- In a camera head's worm drive, a bronze wheel is clamped on its shaft by a spring and slips if the head is forced. This part lies between wheel and spring.
- Datum: the wheel's outer face, on the shaft's axis.
- Shaft: 30 mm, with one flat 14 from the axis, threaded M30 as far as 12.5 beyond the face.
- Spring: a disc 45 across, bearing on a ring from 39 to 45, with 6300 N. Set, it is 2.75 high; the nut behind it is 7.
- The nut must not be turned by the slipping wheel.
- Greased; friction 0.08 to 0.10. The clutch slips at 18 to 23 N m, rarely and slowly.
- Closed housing, -25 to 50 °C. 300 a year.

The wheel's drag has to end here and not reach the nut, so the plate needs a hold on the shaft. Its hole is a 30.2 mm round with four flats 14.1 from the axis, at right angles, 0.1 mm clear of the shaft all round.

At the mean radius of the spring's ring, 21 mm, the wheel drags it with 6300 × 0.10 × 0.021 = 13 N m. Each flat is only 11 mm wide, so its edge takes about 13 000 / (4 × 5.4) = 600 N; wear there is to be tested.

One flat would be too weak. Plate and stainless shaft yield at about 200 MPa, and half the flat's width, pressed that hard, carries 200 × 2 × 5.4² / 2 = 5800 N mm, or 6 of the 13 N m. Four carry 23 N m. On a thread they would hold less: the root of M30 x 1.5 lies 14.1 from the axis, so the flats' edges would be mere crests.

The plate doesn't go onto a shaft with one flat. The shaft's designer is therefore asked for three more, also 14 from the axis and at right angles, all running out to the thread's end so that the plate slides on. The shaft is also to stay plain under the plate, its thread starting between plate and nut, 2 to 4.75 mm beyond the wheel's face.

Spring and nut use 9.75 of the 12.5 mm from the wheel's face to the thread's end, which leaves 2.75. A 2 mm plate keeps the nut 0.75 mm inside the thread's end.

The outside is 45 mm, the spring's own diameter, so the spring's whole bearing ring is backed. Flat 304 sheet, cut by laser, gives the outline in one step without a tool and does not rust if the grease dries.

The part in CadQuery (millimetres):

```python
"""Clutch plate."""

import cadquery as cq

WHEEL_SEAT = 30
CLUTCH_D = 45
CLUTCH_T = 2
CLUTCH_FLAT = 14


def four_flats(d, flat, length):
    """A round with four flats, at right angles."""
    square = cq.Workplane("XY").rect(2 * flat, 2 * flat).extrude(length)
    return cq.Workplane("XY").circle(d / 2).extrude(length).intersect(square)


def make_clutch_plate():
    return (
        cq.Workplane("XY")
        .circle(CLUTCH_D / 2)
        .extrude(CLUTCH_T)
        .cut(four_flats(WHEEL_SEAT + 0.2, CLUTCH_FLAT + 0.1, CLUTCH_T))  # one flat would yield
    )


result = make_clutch_plate()
```
